A video transmitter rides in the belly of a small quadcopter, and this part carries it. Measure in mm from the ground under the craft's centre, x aft, y right.

1. The unit is 33 x 31 x 15 and weighs at most 42 g. Its long side lies along the +x+y diagonal. It takes M2 screws on a 20 or a 25.5 square, in line with its sides.
2. Its top must stay below z 21.
3. Its two 33 long sides hold a card slot and a port; keep both open.
4. It runs hot and needs air from below.
5. The part fixes against a guard's underside at z 10.5, under M2 screws at (0, ±25), (-34, 0) and (40, 0).
6. Ducts of 39.3 radius round (±43.8, ±43.8) must stay free.
7. Load: five times the unit's weight, 2 N.
8. The craft lands on flat ground at z 0. Yearly need: 6,000.

The unit has to hang low, yet clear the ground. A tray does both: its floor is 1.5 thick, from z 2.5 to 4, so the unit's top comes to z 19. I mould it in polycarbonate, which stands knocks from below; the shape pulls straight out of the tool. Its walls have 1.5 degrees of draft; the flanges' edges and the holes have none, but are at most 1.6 deep.

Only the two short ends have walls, 1.3 thick. The long sides are open, for the card and the port. From each wall a flange 1.6 thick runs to one side post and one end post, so two of the four screws hold each flange. The flanges are cut back to a radius of 40.7 round the motors, 1.4 outside the ducts.

The floor has holes for both screw squares. A 9.5 eye in the middle and four slots of 9 x 3 let air reach the unit.

The part in FreeCAD (millimetres):

```python
"""Bay floor."""

import math
import FreeCAD as App
import Part
from FreeCAD import Vector

DIAGONAL = 124
ARM = DIAGONAL / 2 / math.sqrt(2)  # a motor's x and y
SIDE_POST, FRONT_POST, REAR_POST = 25, -34, 40
POSTS = [(0, -SIDE_POST), (0, SIDE_POST), (FRONT_POST, 0), (REAR_POST, 0)]
STACK = 25.5  # standard square pattern of flight boards and video units, set diagonally
STACK_SMALL = 20  # the smaller standard pattern of video units
STACK_R = STACK / math.sqrt(2)
STACK_SCREWS = [(0, -STACK_R), (0, STACK_R), (STACK_R, 0), (-STACK_R, 0)]
DRAFT = 1.5
M2_CLEAR = 2.2
GUARD_Z = 10.5
DUCT_R = 39.3
FLOOR_Z, FLOOR_T, FLOOR_L, FLOOR_W = 2.5, 1.5, 36.4, 31
FLOOR_WALL, FLOOR_FLANGE, FLOOR_TAB = 1.3, 1.6, 3.2
FLOOR_EYE, FLOOR_SLOT_AT, FLOOR_SLOT = 9.5, 9.3, (9, 3)
FLOOR_HEX, FLOOR_HEX_DEEP = 3.3, 0.6


def outline(corners):
    """A face through corners (x, y) or (x, y, radius)."""
    points, arcs = [Vector(c[0], c[1], 0) for c in corners], []
    for k, corner in enumerate(corners):
        here, radius = points[k], corner[2] if len(corner) > 2 else 0
        back, on = (points[k - 1] - here).normalize(), (points[(k + 1) % len(points)] - here).normalize()
        half = math.acos(max(-1, min(1, back.dot(on)))) / 2
        reach = radius / math.tan(half)
        middle = here + (back + on).normalize() * (radius / math.sin(half) - radius) if radius else None
        arcs.append((here + back * reach, middle, here + on * reach))
    edges = []
    for (start, middle, end), following in zip(arcs, arcs[1:] + arcs[:1]):
        if middle is not None:
            edges.append(Part.Arc(start, middle, end).toShape())
        if (following[0] - end).Length > 1e-6:
            edges.append(Part.LineSegment(end, following[0]).toShape())
    return Part.Face(Part.Wire(edges))


def diagonal(u, v):
    """x, y of a place that lies u along the +x+y diagonal and v across it."""
    return (u - v) / math.sqrt(2), (u + v) / math.sqrt(2)


def drafted_block(length, width, top, bottom):
    """A block along the +x+y diagonal that narrows downwards by the draft."""
    wires = []
    for z in (top, bottom):
        inset = (top - z) * math.tan(math.radians(DRAFT))
        u, v = length / 2 - inset, width / 2 - inset
        corners = [diagonal(-u, -v), diagonal(u, -v), diagonal(u, v), diagonal(-u, v)]
        wires.append(Part.makePolygon([Vector(x, y, z) for x, y in corners + corners[:1]]))
    return Part.makeLoft(wires, True, True)


def hexagon_seat(x, y):
    """A drafted hexagon below the room's floor."""
    wires = []
    for depth in (0, FLOOR_HEX_DEEP):
        flat = FLOOR_HEX / 2 - depth * math.tan(math.radians(DRAFT))
        radius = flat / math.cos(math.pi / 6)
        points = []
        for k in range(6):
            angle = math.radians(45 + 60 * k)
            points.append(Vector(x + radius * math.cos(angle), y + radius * math.sin(angle), FLOOR_Z + FLOOR_T - depth))
        wires.append(Part.makePolygon(points + points[:1]))
    return Part.makeLoft(wires, True, True)


def floor_flange(post):
    """The flange from one wall of the bay to a side post and to an end post that stands this far out."""
    wall = FLOOR_L / 2 - FLOOR_WALL
    side, end = diagonal(wall, FLOOR_W / 2), diagonal(wall, -FLOOR_W / 2)
    face = outline([side, (-FLOOR_TAB, side[1], 1.5), (-FLOOR_TAB, SIDE_POST + FLOOR_TAB, 2.5), (ARM, SIDE_POST + FLOOR_TAB), (post + FLOOR_TAB, SIDE_POST),
                    (post + FLOOR_TAB, -FLOOR_TAB, 2.5), (end[0] + FLOOR_TAB, -FLOOR_TAB, 1.5), end])
    flange = face.extrude(Vector(0, 0, FLOOR_FLANGE))
    duct = Part.makeCylinder(DUCT_R + 1.4, FLOOR_FLANGE + 2, Vector(ARM, ARM, -1))
    return flange.cut(duct).translated(Vector(0, 0, GUARD_Z - FLOOR_FLANGE))


def bay_room():
    """The video unit's room, open at two sides, with a hexagon seat at each corner screw."""
    room = drafted_block(FLOOR_L - 2 * FLOOR_WALL, FLOOR_W + 0.4, GUARD_Z, FLOOR_Z + FLOOR_T)
    return room.multiFuse([hexagon_seat(x, y) for x, y in STACK_SCREWS])


def floor_slot():
    """The slot on the +x side of the eye."""
    length, width = FLOOR_SLOT
    r = width / 2
    h = length / 2 - r
    x, z = FLOOR_SLOT_AT, FLOOR_Z
    wire = Part.Wire([
        Part.Arc(Vector(x + r, h, z), Vector(x, h + r, z), Vector(x - r, h, z)).toShape(),
        Part.LineSegment(Vector(x - r, h, z), Vector(x - r, -h, z)).toShape(),
        Part.Arc(Vector(x - r, -h, z), Vector(x, -h - r, z), Vector(x + r, -h, z)).toShape(),
        Part.LineSegment(Vector(x + r, -h, z), Vector(x + r, h, z)).toShape(),
    ])
    return Part.Face(wire).extrude(Vector(0, 0, FLOOR_T))


origin, up = Vector(0, 0, 0), Vector(0, 0, 1)
room = bay_room()
flanges = [floor_flange(REAR_POST), floor_flange(-FRONT_POST).rotated(origin, up, 180)]

floor = drafted_block(FLOOR_L, FLOOR_W, GUARD_Z, FLOOR_Z)
floor = floor.makeChamfer(0.5, [e for e in floor.Edges if e.CenterOfMass.z < FLOOR_Z + 0.01])
floor = floor.multiFuse(flanges).removeSplitter()
floor = floor.cut(room)

holes = [Part.makeCylinder(FLOOR_EYE / 2, FLOOR_T, Vector(0, 0, FLOOR_Z))]
slot = floor_slot()
for angle in (0, 90, 180, 270):
    holes.append(slot.rotated(origin, up, angle))
    for pattern in (STACK, STACK_SMALL):
        screw = Part.makeCylinder(M2_CLEAR / 2, FLOOR_T, Vector(pattern / math.sqrt(2), 0, FLOOR_Z))
        holes.append(screw.rotated(origin, up, angle))
for x, y in POSTS:
    holes.append(Part.makeCylinder(M2_CLEAR / 2, FLOOR_FLANGE, Vector(x, y, GUARD_Z - FLOOR_FLANGE)))
floor = floor.cut(holes)

result = floor
Part.show(result)
```
